- Middle body of a flange-mounted servo motor; it holds the stator, passes 35 N m of peak torque forward and carries heat away. 12,000 a year.
- Datum: front end face and motor axis. The rear end face is at 113 mm.
- Stator: steel ring, 95.1 diameter, 65.8 long, front face at 24.1. It must stay tight at 80 °C of rise. A groove in its underside, 2.7 wide and 0.8 deep, sets its angle.
- Front flange: register 93.97 x 4.5; eight M4 screws at (±44, ±28) and (±28, ±44), entering 7.5.
- Rear shield: register 95.47 x 4.5; four M4 screws at (±44, ±28), entering 7.5. They pass outside the register's seal.
- A 3 mm dowel at (49, 23.5) in each end, 5 deep.
- Four M8 cap heads, 13 across, lie beside the body on a 115 circle at 45 degrees.
- Outside limit: 115 square. Splash and dust.

The section can be the same from end to end, so I extrude it without draft, saw it and bore it in one chucking. It is 104 mm square with four bands 65 wide. Reliefs of radius 11 between them leave 7.0 mm from each M8 centre, against a head radius of 6.5, and 3 mm of wall at the stator.

The seat is 94.94 to 95.00, so it grips the 95.1 ring by 0.10 to 0.16 mm. Heat takes back 95 x 11.6e-6 x 80 = 0.09 mm. That grip stresses the thin corners, hence 6061-T6. The 94 mm bore in front leaves a ledge at 24.1 where the stator stops; the last 21 mm are bored to 95.5, so the stator starts freely.

A 2.48 mm hole through the underside takes a pressed pin for the groove. The rear M4 holes have recesses 6.5 wide and 0.75 deep for small O-rings, because the main seal lies inside them.

The part in CadQuery (millimetres):

```python
"""Housing."""

import math
import cadquery as cq

SIZE = 104
HALF = SIZE / 2
FLANGE_T = 9.5
HOUSING_L = 113
BAND, EDGE_R, RELIEF_R = 32.5, 2, 11  # housing: half width of a band, its edges, the four reliefs, which leave 3 of wall for the shrink fit
LEAD_IN = 0.5
TIE_X, TIE_Y = 44, 28  # M4 screws into the housing's ends
TIE_TAP = 9.5
TIE_DRILL = 12
M4_CLEAR = 4.5
TAP_DRILL = {2.5: 2.05, 3: 2.5, 4: 3.3, 8: 6.8}
DRILL_POINT = 140
DOWEL_AT = (49, 23.5)
DOWEL_D = 3
DOWEL_IN = 5
STATOR_PIN_D = 2.5
STATOR_PIN_L = 5
STATOR_PIN_Z = 92
PIN_FIT = 0.02
STATOR_D = 95
LAND_D, PILOT_D, PILOT_L = 94, 95.5, 22
TIE_CORD, TIE_RING_DEPTH = 1, 0.75  # the shield's screws pass outside its O-ring, so each has a ring of its own
LAYERS = 188
SHEET = 0.35
CORE_Z = 33.5
CORE_L = 66
STACK_L = LAYERS * SHEET
STACK_Z = CORE_Z + (CORE_L - STACK_L) / 2


def tan(degrees):
    return math.tan(math.radians(degrees))


def corners(x, y):
    return [(x, y), (-x, y), (-x, -y), (x, -y)]


REAR_TIES = corners(TIE_X, TIE_Y)
FRONT_TIES = REAR_TIES + corners(TIE_Y, TIE_X)


def cross(half, band, edge, relief, length):
    """The body: a square with its corners relieved for the mounting bolts."""
    return (
        cq.Workplane("XY")
        .box(2 * half, 2 * band, length, centered=(True, True, False))
        .union(cq.Workplane("XY").box(2 * band, 2 * half, length, centered=(True, True, False)))
        .edges("|Z")
        .filter(lambda e: abs(abs(e.Center().x) - abs(e.Center().y)) < 0.01)
        .fillet(relief)
        .edges("|Z")
        .filter(lambda e: abs(e.Center().x) + abs(e.Center().y) > half + band - 0.01)
        .fillet(edge)
    )


def turned(points):
    """A solid of revolution about z through (radius, z)."""
    return cq.Workplane("XZ").polyline(points).close().revolve(360, (0, 0, 0), (0, 1, 0))


def tapped(d, thread, depth):
    """The room of a blind tapped hole that goes down from z = 0."""
    core = TAP_DRILL[d] / 2
    return turned([(0, 0), (d / 2, 0), (d / 2, -thread), (core, -thread), (core, -depth), (0, -depth - core / tan(DRILL_POINT / 2))])


def drilled(d, depth):
    """The room of a blind hole that goes down from z = 0."""
    return turned([(0, 0), (d / 2, 0), (d / 2, -depth), (0, -depth - d / 2 / tan(DRILL_POINT / 2))])


def housing_bore():
    """The pilot, the stator's seat and the land that it stops on, as (radius, z), listed from the rear end; z is measured from the front end."""
    pilot, seat, land, start, step = PILOT_D / 2, STATOR_D / 2, LAND_D / 2, HOUSING_L - PILOT_L, STACK_Z - FLANGE_T
    return [(pilot + LEAD_IN / 2, HOUSING_L), (pilot, HOUSING_L - LEAD_IN), (pilot, start + 2 * LEAD_IN), (seat, start), (seat, step), (land, step),
            (land, LEAD_IN), (land + LEAD_IN, 0)]


part = cross(HALF, BAND, EDGE_R, RELIEF_R, HOUSING_L)
part = part.cut(turned([(0, HOUSING_L), *housing_bore(), (0, 0)]))

tie = tapped(4, TIE_TAP, TIE_DRILL)
for x, y in REAR_TIES:
    part = part.cut(tie.translate((x, y, HOUSING_L)))
for x, y in FRONT_TIES:
    part = part.cut(tie.rotate((0, 0, 0), (1, 0, 0), 180).translate((x, y, 0)))

part = part.cut(
    cq.Workplane("XY", origin=(0, 0, HOUSING_L))
    .pushPoints(REAR_TIES)
    .circle(M4_CLEAR / 2 + TIE_CORD)
    .extrude(-TIE_RING_DEPTH)
)

dowel = drilled(DOWEL_D - PIN_FIT, DOWEL_IN + 1)
part = part.cut(dowel.translate((*DOWEL_AT, HOUSING_L)))
part = part.cut(dowel.rotate((0, 0, 0), (1, 0, 0), 180).translate((*DOWEL_AT, 0)))

part = part.cut(
    cq.Workplane("XZ", origin=(0, -HALF, STATOR_PIN_Z - FLANGE_T))
    .circle((STATOR_PIN_D - PIN_FIT) / 2)
    .extrude(-STATOR_PIN_L)
)

result = part
```
